This part joins the box half of a small toggle latch to the case. Datum: wall surface, centreline, and the joint edge facing the lid.

1. Its flat upper face lies 2.6 mm above the wall.
2. A bracket stands on it, from the joint edge to 10.9 mm back. Four tabs of 3 × 0.8 mm section pass down 3 and 7.8 mm back, 7.1 mm either side of centre, and are folded 1.2 mm inward underneath.
3. The bracket pulls toward the lid with 150 N, briefly 300 N, 7.5 mm above the wall.
4. A lever's feet land on the face 15.7 to 20.7 mm back, 6 mm either side.
5. Two 3 mm countersunk wood screws (DIN 7997, head 5.6 mm) hold it. The wall has no recesses.
6. Width up to 35 mm; fingers need the space beyond 27 mm back.
7. Damp hands, bright look, 500,000 a year.

The folded tabs need room above a wall without recesses, so the plate is a shallow drawn shell and not a flat sheet. Of its 2.6 mm height, the sheet takes 0.8 mm and the tabs 0.8 mm, which leaves 1.0 mm free.

I use DC01 strip, blanked, drawn, trimmed, pierced and chrome plated. It measures 24 × 31 mm, which supports the lever's feet and leaves the finger space open.

The four slots are 3.2 × 1.0 mm, pierced after drawing so that they keep their places. Their lengthwise play lies behind the tabs, so the pull cannot shift the bracket. At 300 N the slot edges carry 300 / (4 × 0.8 × 0.8) = 117 MPa.

The screw dishes are 6 mm wide at 90°, with 4 mm holes, 21.4 mm apart. That places them outside the bracket and inside the rim's radius. Their collars end 1 mm above the wall, so the screws clamp the shell on its rim and need a light hand.

The part in FreeCAD (millimetres):

```python
"""Base plate."""

from math import pi, tan
import FreeCAD as App
import Part
from FreeCAD import Vector

T = 0.8
PLATE_W, PLATE_H, RIM_R = 31, 2.6, 1.4
BASE_L = 24
CORNER_R, JOINT_CORNER_R = 3, 2.2
SCREW_Y = 10.7
DISH_R, COLLAR_Z = 0.9, 1  # each dish ends in a short collar, as long as the plunged metal gives
BASE_SCREWS = (-13.3, 6, 4)
CHANNEL_W = 15
TAB_W, SLOT_PLAY, SLOT_R = 3, 0.2, 0.2
BRACKET_TABS = (-7.8, -3)
TAB_Y = (CHANNEL_W - T) / 2
BASE_SLOTS = [(x - SLOT_PLAY / 2, y) for x in BRACKET_TABS for y in (-TAB_Y, TAB_Y)]


def edges_at(shape, z):
    """The edges whose centre lies at height z."""
    return [e for e in shape.Edges if abs(e.CenterOfMass.z - z) < 1e-5]


def plate_form(length, screw_x, dish_d, hole_d, inset=0):
    """The solid under a plate's outer face, or under the face that lies inset below it."""
    top = PLATE_H - inset
    mouth, collar = dish_d / 2 + inset * tan(pi / 8), hole_d / 2 + inset
    neck = top - mouth + collar
    profile = [(0, top), (mouth, top), (collar, neck), (collar, COLLAR_Z), (0, COLLAR_Z), (0, top)]
    dish = Part.Face(Part.makePolygon([Vector(x, 0, z) for x, z in profile]))
    dish = dish.revolve(Vector(0, 0, 0), Vector(0, 0, 1), 360)
    dish = dish.makeFillet(DISH_R - inset, edges_at(dish, neck))

    form = Part.makeBox(
        abs(length) - 2 * inset,
        PLATE_W - 2 * inset,
        top,
        Vector((length - abs(length)) / 2 + inset, -PLATE_W / 2 + inset, 0),
    )
    corners = [e for e in edges_at(form, top / 2) if e.CenterOfMass.x > length / 2]
    form = form.makeFillet(JOINT_CORNER_R - inset, corners)
    corners = [e for e in edges_at(form, top / 2) if e.CenterOfMass.x < length / 2]
    form = form.makeFillet(CORNER_R - inset, corners)
    for y in (-SCREW_Y, SCREW_Y):
        form = form.cut(dish.translated(Vector(screw_x, y, 0)))

    # the dish mouths are full circles, the rim is a chain of open edges
    mouths = [e for e in edges_at(form, top) if len(e.Vertexes) == 1]
    form = form.makeFillet(DISH_R - inset, mouths)
    rim = [e for e in edges_at(form, top) if len(e.Vertexes) == 2]
    return form.makeFillet(RIM_R - inset, rim)


length = -BASE_L
screws = BASE_SCREWS

slots = []
slot_l, slot_w = TAB_W + SLOT_PLAY, T + SLOT_PLAY
for x, y in BASE_SLOTS:
    slot = Part.makeBox(slot_l, slot_w, T, Vector(x - slot_l / 2, y - slot_w / 2, PLATE_H - T))
    slots.append(slot.makeFillet(SLOT_R, edges_at(slot, PLATE_H - T / 2)))

result = plate_form(length, *screws).cut(plate_form(length, *screws, T)).cut(slots).removeSplitter()
Part.show(result)
```
